Design the piece that joins a robot's elbow motor, its strain wave reducer and the arm's frame on one axis. Datum: the reducer's seat, z = 0, with the motor at negative z.

- Reducer: 90 mm outside diameter to be centred; 12 M3 screws on an 84 mm circle, the first at 15°, reaching 8 mm past the seat. An O-ring of 74 mm bore seals on the seat.
- Motor: face at z = -17, 50 mm pilot 3 mm high, four M5 on a 70 mm circle at 45°.
- A 28 x 52 x 7 mm shaft seal between them keeps the reducer's grease from the motor.
- Frame: a 100 mm bore whose shoulder, 82 mm inside, meets z = -17; six M5 screws on a 91 mm circle from 0°, reaching 10 mm in; a 4 mm dowel at 90° on the same circle stands out 6 mm.
- Torque: 33 N m rated, 73 N m peak.
- 600 a year.

Three diameters must share one axis, or the reducer's cam runs out of true. So this is a turned ring of 6061-T6, with the reducer's rim, the motor's pilot and the outside cut in one chucking, along with the seal's seat.

The body is 17 mm thick, as the motor and reducer faces demand. A rim 2.5 mm high and 5 mm wide rises round the reducer to centre it. Each pilot has 0.015 mm of radial play.

The shaft seal drops into a 52 mm seat, 7 mm deep, from the reducer's side and rests on the step down to the motor's 50 mm pilot.

The M5 threads are 11.5 mm deep and blind. Even with the drill's point they stop over 2 mm short of the reducer's seat, so no grease escapes along the screws. The M3 threads are 9.5 mm deep. The dowel hole is 7 mm deep and a sliding fit. It only sets the angle; screw friction carries the torque. The ring is anodised.

CAD program (CadQuery, mm):

```python
"""J2 adapter."""

import math
import cadquery as cq


def tan(degrees):
    return math.tan(math.radians(degrees))


def polar(r, degrees):
    return (r * math.cos(math.radians(degrees)), r * math.sin(math.radians(degrees)))


def circle_of(r, count, first=0):
    """The places of a bolt circle."""
    return [polar(r, first + 360 * k / count) for k in range(count)]


PITCH = {3: 0.5, 5: 0.8}
TAP_DRILL = {3: 2.5, 5: 4.2}
DRILL_POINT, TAP_ROOM, REAM_ROOM = 140, 3, 1  # blind holes are drilled three pitches past the thread, or 1 past the reamer
PLAY, LEAD_IN = 0.015, 0.5  # a pilot's clearance on the radius; the chamfer of seats and spigots
DOWEL, DOWEL_L, DOWEL_FIT = 4, 12, 0.03  # a dowel clocks each link on its drive: half of it is pressed in, and half slides

MOTOR_PILOT_R = 25
MOTOR_SCREWS = circle_of(35, 4, 45)
GEAR_R, GEAR_BOLT_R, GEAR_SCREW, GEAR_LENGTH, GEAR_RING_TOP = 45, 42, 3, 30, 22
GEAR_BOLTS = 12
ADAPTER_WEB = 17
ADAPTER_RIM = 2.5
INPUT_SEAL_R, INPUT_SEAL_W = 26, 7  # a lip seal on the cam's hub keeps the grease from the motor
J2_ADAPTER_R = 50
J2_DRIVE_R = 45.5


def hole_form(d, depth, drill_d, past, way=-1):
    """One hole of a set, from its mouth: thread or reamed bore, drill and point."""
    r, drill_r = d / 2, drill_d / 2
    end = depth + past
    points = [(0, 0), (r, 0), (r, depth), (drill_r, depth), (drill_r, end), (0, end + drill_r / tan(DRILL_POINT / 2))]
    return (
        cq.Workplane("XZ")
        .polyline([(x, way * z) for x, z in points])
        .close()
        .revolve(360, (0, 0), (0, 1))
    )


def tapped_hole(size, depth, way=-1):
    return hole_form(size, depth, TAP_DRILL[size], TAP_ROOM * PITCH[size], way)


def drill(piece, form, places, z):
    """Cuts a set of holes in the piece."""
    for x, y in places:
        piece = piece.cut(form.translate((x, y, z)))
    return piece


# From the rim that centres the reducer, through the input seal's seat, to the motor's pilot
pilot = MOTOR_PILOT_R + PLAY
adapter = (
    cq.Workplane("XZ")
    .polyline([
        (GEAR_R + PLAY, ADAPTER_RIM),
        (GEAR_R + PLAY, 0),
        (INPUT_SEAL_R + LEAD_IN, 0),
        (INPUT_SEAL_R, -LEAD_IN),
        (INPUT_SEAL_R, -INPUT_SEAL_W),
        (pilot, -INPUT_SEAL_W),
        (pilot, -ADAPTER_WEB),
        (J2_ADAPTER_R - PLAY, -ADAPTER_WEB),
        (J2_ADAPTER_R - PLAY, ADAPTER_RIM),
    ])
    .close()
    .revolve(360, (0, 0), (0, 1))
    .faces(">Z or <Z")
    .edges()
    .chamfer(LEAD_IN)
)

reducer_hole = tapped_hole(GEAR_SCREW, GEAR_LENGTH - GEAR_RING_TOP + 1.5)
adapter = drill(adapter, reducer_hole, circle_of(GEAR_BOLT_R, GEAR_BOLTS, 15), 0)

motor_hole = tapped_hole(5, 11.5, 1)  # blind, so that no grease gets out
adapter = drill(adapter, motor_hole, MOTOR_SCREWS + circle_of(J2_DRIVE_R, 6), -ADAPTER_WEB)

dowel_hole = hole_form(DOWEL + DOWEL_FIT, DOWEL_L / 2 + 1, DOWEL - 0.2, REAM_ROOM, 1)
adapter = drill(adapter, dowel_hole, [polar(J2_DRIVE_R, 90)], -ADAPTER_WEB)

result = adapter
```
